- Closes the underside of a pool robot, lets dirty water in and carries the filter bag.
- Datum: the chassis's lower edge, z = 0, z up, centred; 226 x 342 mm outside. Inside, 221 x 335.5 mm at z 22. The pool surface is at z -15.
- Bag: 1 mm felt, its hem gathered by a 4 mm elastic cord, to be sealed all round.
- Two U-shaped frames of 4 mm wire, legs at x ±92, y ±118.
- Two flaps, 136 mm long, reaching 34 mm outward from 4 mm hinge pins at z 14.2. Pins at x 40 and -40, flaps centred on y 40 and -40.
- Two catches, 3.8 mm thick, pivots at (-22, 152) and (22, -152), turning 20 degrees into wall windows at z 6 to 10.8.
- Load: 150 N of water and dirt.
- 17.5 m³/h; suction should press the robot on.
- 8,000 a year.

So many seats on one plate call for a moulding, in ABS. The plate is 3 mm thick and fits the chassis's outline.

Below it a skirt, 222 x 278 mm, ends 7 mm above the pool surface. The flow of 4.9 l/s speeds up to 0.7 m/s under it, which gives about 15 N of suction. Thicker debris stays outside, the price of that grip.

Two inlets of 130 x 24 mm rise as chimneys to the flaps, so dirt can't slide back out. They lie diagonally, which lets one half turn repeat every feature.

The lip stands 25 mm high. Its waist holds the hem cord, and its top leaves 0.8 to 0.9 mm to the chassis, so the 1 mm felt is pinched all round. Four slides form the waist.

Sockets grip the wire legs on three flats. Each catch lies in a roofed pocket with a pivot and two stops; the roof passes on its 75 N.

The part in CadQuery (millimetres):

```python
"""Bottom lid. Here z = 0 is the pool surface; the brief's datum, the chassis's lower edge, lies at z = 15.
The skirt throttles the water on its way in, 7 above the surface: 14 N of suction or more, beside 5 N from the pump's jet out of the robot's top, press the robot on."""

import math
import cadquery as cq

SILL_Z = 15
WELL_L = 113
WELL_W = 171
BOTTOM_Z, SKIRT_Z, SKIRT = 12, 7, (111, 139)
LIP_X, LIP_Y, LIP_Z = 109.7, 166.8, 40          # the lip and the chassis pinch the bag's hem all round
HEM_Z, CORD_D = 29, 4                           # the hem's elastic cord lies under the lip
INLET, INLET_L, INLET_W, INLET_Z = (58, 40), 130, 24, 28
FLAP_X = 40
FLAP_T = 2.4
CATCH = (-22, 152)
CATCH_Z = 21
CATCH_W = 12
CATCH_T = 3.8
CATCH_TURN = 20
FRAME_X = 92
FRAME_Y = 118
WIRE_D = 4
PILOT = {2.9: 2.3, 3.5: 2.8, 4.2: 3.4}          # cored holes for thread-forming screws
BOTH = (1, -1)


def tan(degrees):
    return math.tan(math.radians(degrees))


def four(x, y):
    return [(i * x, j * y) for i in BOTH for j in BOTH]


def pin(d, root, tip, draft=0.6):
    """A round boss or core pin along z, d across at its root and narrowing toward its tip."""
    length, start, way = abs(tip - root), cq.Vector(0, 0, root), cq.Vector(0, 0, math.copysign(1, tip - root))
    if draft:
        solid = cq.Solid.makeCone(d / 2, d / 2 - length * tan(draft), length, start, way)
    else:
        solid = cq.Solid.makeCylinder(d / 2, length, start, way)
    return cq.Workplane(obj=solid)


def pilot(screw, mouth, end):
    """The cored hole for a thread-forming screw."""
    return pin(PILOT[screw] + 0.1, mouth, end, 0.55)


def rounded(length, width, r, z=0, inset=0):
    """A rectangle with corner radius r at height z, drawn in by inset."""
    outline = cq.Sketch().rect(length - 2 * inset, width - 2 * inset)
    if r:
        outline = outline.vertices().fillet(max(r - inset, 0.4))
    return outline.moved(cq.Location(cq.Vector(0, 0, z)))


def slab(length, width, r, root, tip, draft=0.6):
    """A rib, pad or pocket along z, narrowing from root to tip."""
    return (
        cq.Workplane("XY")
        .placeSketch(rounded(length, width, r, root), rounded(length, width, r, tip, abs(tip - root) * tan(draft)))
        .loft(ruled=True)
    )


def both_ends(part):
    """The part with its copy half a turn round z."""
    return part.union(part.rotate((0, 0, 0), (0, 0, 1), 180))


FLAP_Z, FLAP_L, FLAP_PIN = INLET_Z + FLAP_T / 2, INLET_L + 6, 4
CRADLES = [INLET[1] + side * (FLAP_L / 2 + 4.3) for side in BOTH]
CATCH_ROOF = CATCH_Z + CATCH_T + 0.7
LIP_OUTSIDE = [(SILL_Z, -CORD_D, 2), (HEM_Z + CORD_D, -CORD_D, 2), (LIP_Z - 4.5, 0.1, 0.6), (LIP_Z - 1, 0.1, 0.6), (LIP_Z, -0.5, 0.6)]        # z, out, corner radius
LIP_INSIDE = [(SILL_Z, -CORD_D - 2.4, 1), (LIP_Z - 5.4, -CORD_D - 2.2, 1), (LIP_Z - 2.4, -2.5, 1), (LIP_Z, -2.4, 1)]


def lip(rows):
    outlines = [rounded(2 * (LIP_X + out), 2 * (LIP_Y + out), r, z) for z, out, r in rows]
    return cq.Workplane("XY").placeSketch(*outlines).loft(ruled=True)


x, y = INLET
lid = (
    cq.Workplane("XY", origin=(0, 0, BOTTOM_Z))
    .rect(2 * WELL_L, 2 * WELL_W)
    .extrude(SILL_Z - BOTTOM_Z)
    .edges("|Z")
    .fillet(4)
)
skirt = slab(2 * SKIRT[0], 2 * SKIRT[1], 14, BOTTOM_Z, SKIRT_Z, 8).cut(
    slab(2 * SKIRT[0] - 4.8, 2 * SKIRT[1] - 4.8, 11.6, SKIRT_Z, BOTTOM_Z, 1)
)
lid = lid.union(skirt).union(lip(LIP_OUTSIDE).cut(lip(LIP_INSIDE)))

guide = slab(13, 2.2, 1, -1, CORD_D + 0.8)                                  # guides it into the chassis
for u, v in four(LIP_X - CORD_D, FRAME_Y):
    lid = lid.union(guide.rotate((0, 0, 0), (0, 1, 0), math.copysign(90, u)).translate((u, v, SILL_Z + 5)))

for v in (-60, 0, 60):
    lid = lid.union(slab(2 * FLAP_X - 36, 2, 0, SILL_Z, SILL_Z + 8).translate((0, v, 0)))
lid = lid.union(slab(2, 2 * SKIRT[1] + 2, 0, SILL_Z, SILL_Z + 9))

# sockets that grip the frames on three flats
flats = cq.Workplane("XY", origin=(0, 0, SILL_Z)).polygon(3, 2 * (WIRE_D - 0.1)).extrude(33 - SILL_Z)
socket = pin(8.8, SILL_Z, 33).cut(pin(WIRE_D + 0.8, 33, SILL_Z).intersect(flats))
for u, v in four(FRAME_X, FRAME_Y):
    lid = lid.union(socket.translate((u, v, 0)))

raised = (
    slab(INLET_W + 5, INLET_L + 5, 4.5, SILL_Z, INLET_Z).translate((x, y, 0))
    .union(slab(72, 28.6, 3, SILL_Z, CATCH_ROOF + 3.2).translate((0, 153.3, 0)))
    .union(pin(7.8, CATCH_ROOF, CATCH_ROOF + 11).translate((*CATCH, 0)))
)
for v in CRADLES:
    raised = (
        raised
        .union(slab(9, 4, 0, SILL_Z, FLAP_Z + 2.2).translate((FLAP_X, v, 0)))
        .union(pin(7.4, SILL_Z, FLAP_Z + 2.2).translate((FLAP_X - 5.4, v, 0)))
    )
lid = lid.union(both_ends(raised))

hollow = (
    slab(INLET_W, INLET_L, 2, BOTTOM_Z, INLET_Z).translate((x, y, 0))
    .union(slab(67.4, 34, 1, BOTTOM_Z, CATCH_ROOF).translate((0, 158.4, 0)))
)
r = (FLAP_PIN + 0.4) / 2
for v in CRADLES:
    groove = (
        cq.Workplane("XZ", origin=(FLAP_X, v, FLAP_Z))
        .moveTo(-r, 4)
        .lineTo(-r, 0)
        .threePointArc((0, -r), (r, 0))
        .lineTo(r, 4)
        .close()
        .extrude(4, both=True)
    )
    hollow = hollow.union(groove).union(pilot(3.5, FLAP_Z + 3, SILL_Z + 1).translate((FLAP_X - 5.4, v, 0)))
lid = lid.cut(both_ends(hollow))

# the catch's pivot and its two stops
stop = pin(3, CATCH_ROOF, CATCH_Z, 0)
pivot = (
    pin(7.8, CATCH_ROOF, CATCH_Z)
    .union(stop.translate((18, -CATCH_W / 2 - 1.5, 0)))
    .union(stop.translate((18, CATCH_W / 2 + 1.5, 0)).rotate((0, 0, 0), (0, 0, 1), CATCH_TURN))
    .translate((*CATCH, 0))
)
lid = lid.union(both_ends(pivot))
lid = lid.cut(both_ends(pilot(3.5, CATCH_Z, CATCH_ROOF + 9.5).translate((*CATCH, 0))))

result = lid
```
